Each gripper has three sliding base jaws that carry the customer's fingers; 3,000 a year, any jaw to fit any slot. Heights run from the housing's jaw face, radii from the axis, jaw closed.

- Slot: radial, hard-anodised aluminium, 8.5 mm wide to height 4.6, then 14 wide to 10.6, as milled; the coat takes 0.025 mm of the play. The narrow part has 0.4 mm chamfers where it meets the wide one. Stroke 3 mm outward.
- Drive: a T-hook 8 wide and 2.6 thick on a 3.4 mm web, with 1.1 mm chamfers on its outer edges. It leans outward 30° toward the rear. Its outer face is at radius 12.3 at its lower end, which stands at height 6.9 closed and 1.7 open. The web springs from a parallel face, at radius 6.2 at that same end.
- Finger: two M3 screws 12 mm apart, centred on radius 23.25. Its cross key, 5 wide and 1.8 high, has a 4 mm hole for a locating pin.
- A fixed cover, 0.6 mm proud, reaches radius 14.2; its rear is at 1.4. Its tube, 9.92 mm across, runs back along the axis.
- Body rim at radius 32.
- Load at 8 bar: 267 N at 20 mm or 222 N at 50 mm from the finger seat, millions of greased cycles.

The jaw slides on hard-anodised aluminium and is dragged by a hook, so flange and groove must be hard and smooth. I mill it from 16MnCr5, case harden those faces and grind them.

The flange is 13.93 by 5.93 mm, 0.07 mm under the milled slot both ways. Anodising leaves 0.045 mm of that, so no jaw has to be matched. The neck is 7.8 mm wide. It ends where the T-groove begins, so the hook's whole track lies in the hard flange.

The groove is 8.2 mm wide, which leaves 2.9 mm of flange on each side. These walls bend at every grip, so they meet the groove's floor in 1.1 mm radii that the hook's chamfers clear.

Two pads stand 1.2 mm proud and keep the finger off the cover. Between them a slot 5.2 wide and 2 deep takes the key. The pin's hole is ground to 3.99 mm after hardening, for a press fit. The slanted nose with rounded corners leads the jaw into its slot.

The model, in OpenSCAD:

```openscad
/*
Jaw, drawn 1 mm open.

x runs outward from the middle of the cross slot, which then stands at radius 24.25; z runs from the housing's jaw face toward the rear.
*/

$fn = 96;
eps = 0.01;

M3 = [3, 0.5];
edge_break = 0.3;
jaw_stroke = 3;
jaw_opened = 1;
hook_angle = 30;  // from the axis
hook_tan = tan(hook_angle);
hook_cos = cos(hook_angle);
piston_stroke = jaw_stroke / hook_tan;
piston_drop = jaw_opened / hook_tan;
body_d = 64;
body_h = 28.5;
lip_h = 4.6;
guide_w = 14;
guide_h = 6;
guide_top = lip_h + guide_h;
jaw_r = 23.25 + jaw_opened;
pad_l = 17.5;
pad_w = 7.8;
pad_h = 1.2;
pad_chamfer = 0.4;
pad_corner = 0.5;
guide_play = 0.07;  // 0.045 after hard anodising and 0.01 at the worst, so any jaw fits any slot
flange_w = guide_w - guide_play;
flange_low = lip_h + guide_play / 2;
flange_high = guide_top - guide_play / 2;
flange_root = 0.5;
flange_root_steps = 12;
cross_slot_w = 5.2;
cross_slot_h = 2;
finger_pitch = 12;  // ISO metric M3 for the fingers
finger_thread = 5;
finger_depth = 6.5;
pin_d = 4;
pin_hole = pin_d - 0.01;  // ground after hardening, a press fit for an m6 pin
pin_hole_h = 5.2;
nose_l = 17.75;  // the end under the centre cover; its slant and corners lead it into the slot
nose_z = 1.7;
nose_corner = 1;
neck_l = 12.2;  // the neck ends where the T-groove begins, so the whole track lies in the hard flange
root_r = 6.2;
hook_r = 9.3;
crest_r = 12.3;
hook_w = 8;
groove_corner = 1.1;  // radius at the root of a groove's walls, which every grip bends; the hook's crest is chamfered as much
hook_play = 0.05;
side_play = 0.2;
nose_gap = 0.35;
groove_neck = 4;
wedge_open_z = nose_z;
wedge_z = wedge_open_z + piston_stroke - piston_drop;
floor = cross_slot_h - pad_h;

// A radial plane that leans outward toward the rear.
module leaning(angle, r, z, lean) {
    rotate([0, 0, angle])
        translate([r, 0, z])
            rotate([0, 90 + lean, 0])
                rotate([0, 0, 90])
                    children();
}

module tapped_hole(thread, length, depth) {
    d = thread[0];
    pitch = thread[1];
    translate([0, 0, -eps]) {
        cylinder(d = d, h = length + eps);
        cylinder(d = d - pitch, h = depth + eps);
    }
}

module rounded_rectangle(length, width, corner) {
    offset(r = corner)
        square([length - 2 * corner, width - 2 * corner], center = true);
}

module jaw_plan(length, width, inner_corner) {
    hull()
        for (side = [-1, 1]) {
            translate([pad_l / 2 - pad_corner, side * (width / 2 - pad_corner)])
                circle(pad_corner);
            translate([inner_corner - length, side * (width / 2 - inner_corner)])
                circle(inner_corner);
        }
}

// The neck, flaring into the flange with a concave fillet.
module neck() {
    translate([0, 0, nose_z])
        linear_extrude(flange_low - nose_z + eps)
            jaw_plan(neck_l, pad_w, pad_corner);

    for (i = [0 : flange_root_steps - 1]) {
        a1 = 90 * i / flange_root_steps;
        a2 = 90 * (i + 1) / flange_root_steps;
        z1 = flange_low - flange_root * (1 - sin(a1));
        z2 = flange_low - flange_root * (1 - sin(a2));
        r1 = pad_corner + flange_root * (1 - cos(a1));
        r2 = pad_corner + flange_root * (1 - cos(a2));
        hull()
            for (x = [pad_corner - neck_l, pad_l / 2 - pad_corner], side = [-1, 1])
                translate([x, side * (pad_w / 2 - pad_corner), 0]) {
                    translate([0, 0, z1])
                        cylinder(r1 = r1, r2 = r2, h = z2 - z1);
                    translate([0, 0, z2])
                        cylinder(r = r2, h = flange_low + eps - z2);
                }
    }
}

// The outline of the whole jaw, chamfered at the rear.
module jaw_envelope() {
    hull() {
        linear_extrude(flange_high - edge_break)
            jaw_plan(nose_l, flange_w, nose_corner);
        linear_extrude(flange_high)
            offset(delta = -edge_break)
                jaw_plan(nose_l, flange_w, nose_corner);
    }
}

module pad() {
    length = (pad_l - cross_slot_w) / 2;
    hull() {
        translate([0, 0, -pad_h])
            linear_extrude(cross_slot_h)
                rounded_rectangle(length - 2 * pad_chamfer, pad_w - 2 * pad_chamfer, pad_corner - pad_chamfer);
        translate([0, 0, pad_chamfer - pad_h])
            linear_extrude(cross_slot_h - pad_chamfer + eps)
                rounded_rectangle(length, pad_w, pad_corner);
    }
}

// The section of a jaw's T-groove, from its floor toward the nose.
module t_groove() {
    width = hook_w + side_play;
    height = (crest_r - hook_r) * hook_cos + hook_play;
    hull() {
        for (side = [-1, 1])
            translate([side * (width / 2 - groove_corner), -groove_corner])
                circle(groove_corner);
        translate([-width / 2, -height])
            square([width, height - groove_corner]);
    }
    translate([-groove_neck / 2, -nose_l])
        square([groove_neck, nose_l]);
}

difference() {
    // Flange, neck, and the two pads with the cross slot between them
    union() {
        difference() {
            intersection() {
                union() {
                    translate([-body_d / 2, -body_d / 2, flange_low])
                        cube([body_d, body_d, flange_high - flange_low + eps]);
                    neck();
                }
                jaw_envelope();
            }
            for (a = [90, 270])
                leaning(a, flange_w / 2 - edge_break, flange_low, 45)
                    translate([-body_d / 2, -0.5, 0])
                        cube([body_d, 1, 1]);
        }
        translate([0, 0, floor])
            linear_extrude(nose_z - floor + eps)
                rounded_rectangle(pad_l, pad_w, pad_corner);
        for (side = [-1, 1])
            translate([side * (pad_l + cross_slot_w) / 4, 0, 0])
                pad();
    }

    // Finger threads and pin hole
    for (side = [-1, 1])
        translate([side * finger_pitch / 2, 0, -pad_h])
            tapped_hole(M3, finger_thread, finger_depth);
    translate([0, 0, floor - eps]) {
        cylinder(d = pin_hole, h = pin_hole_h + eps);
        cylinder(r1 = pin_d / 2 + edge_break + eps, r2 = 0, h = pin_d / 2 + edge_break + eps);
    }

    // Slanted nose and T-groove for the wedge's hook
    leaning(0, root_r + nose_gap - jaw_r, wedge_z, hook_angle)
        translate([-guide_w, -body_h / 2, -nose_l])
            cube([2 * guide_w, body_h, nose_l]);
    leaning(0, crest_r - jaw_r, wedge_z, hook_angle)
        translate([0, 0, hook_play / 2])
            rotate([90, 0, 0])
                linear_extrude(body_h, center = true)
                    t_groove();
}
```
